- Job: carries a 32 kg exhibition robot in front of the pole that holds it up. One a year.
- Datum: the pole's axis; "forward" is toward the robot.
- Below: the pole, 30 mm across, ends against the plate's underside inside a steel sleeve 44 mm across, which is welded to the plate.
- Above: the robot's nylon foot, 74 mm wide, lies from 92 to 230 mm forward. Four M8 bolts come down through it at 108 and 138 mm forward, 22 mm to each side, and reach 8.8 mm below it.
- Also above, on the axis: a power socket with a 20 mm spigot, 4 mm deep, and four M3 screws on a 32 mm circle, at 45° to the forward line. Its cable comes up the pole.
- Load: the robot's weight 250 mm forward, 36 N m more when it reaches out, and a 200 N push 400 mm above the plate.
- Indoors, in view.

The plate is a short cantilever, and its worst section is at the sleeve's edge, 22 mm forward of the axis. The moment there is 314 N x 0.228 m + 36 + 80 = 188 N m. With 64 mm of width and 10 mm of thickness the stress is 177 MPa, below S235's 235. The 10 mm also takes the whole 8.8 mm of the M8 bolts, so I tap the plate and need no nuts underneath.

A flat profile suits laser cutting. It is 76 mm wide under the robot's foot, tapers to 60 mm at the pole and ends in a 30 mm radius round it, which leaves 8 mm outside the sleeve for the weld. The laser also cuts the 20.5 mm cable hole, which clears the spigot. The M8 and M3 holes are smaller than the plate is thick, so they are drilled and tapped. Paint follows after welding.

The part in FreeCAD (millimetres):

```python
"""Seat plate, from its underside up. The pole's axis stands at y = 250, and forward is -y."""

import math
import FreeCAD as App
import Part
from FreeCAD import Vector

POLE_Y = 250
SEAT_WIDTH, SEAT_THICK, SEAT_FRONT, SEAT_WAIST, SEAT_NOSE, SEAT_HOLE = 76, 10, 20, 158, 30, 20.5
INLET_PCD = 32
SEAT_BOLTS = [(x, y) for x in (-22, 22) for y in (112, 142)]


def bolt_circle(r, angles):
    return [(r * math.cos(math.radians(a)), r * math.sin(math.radians(a))) for a in angles]


INLET_SCREWS = bolt_circle(INLET_PCD / 2, (45, 135, 225, 315))


def hole(r, x, y):
    return Part.makeCylinder(r, SEAT_THICK + 2, Vector(x, y, -1))


sides = Part.makePolygon([
    Vector(SEAT_NOSE, POLE_Y, 0),
    Vector(SEAT_WIDTH / 2, SEAT_WAIST, 0),
    Vector(SEAT_WIDTH / 2, SEAT_FRONT, 0),
    Vector(-SEAT_WIDTH / 2, SEAT_FRONT, 0),
    Vector(-SEAT_WIDTH / 2, SEAT_WAIST, 0),
    Vector(-SEAT_NOSE, POLE_Y, 0),
])
nose = Part.Arc(Vector(-SEAT_NOSE, POLE_Y, 0), Vector(0, POLE_Y + SEAT_NOSE, 0), Vector(SEAT_NOSE, POLE_Y, 0)).toShape()
plate = Part.Face(Part.Wire(sides.Edges + [nose])).extrude(Vector(0, 0, SEAT_THICK))

holes = [hole(SEAT_HOLE / 2, 0, POLE_Y)]  # the supply comes up the pole
holes += [hole(1.5, x, POLE_Y + y) for x, y in INLET_SCREWS]  # M3
holes += [hole(4, x, y) for x, y in SEAT_BOLTS]  # M8

result = plate.cut(holes)
Part.show(result)
```
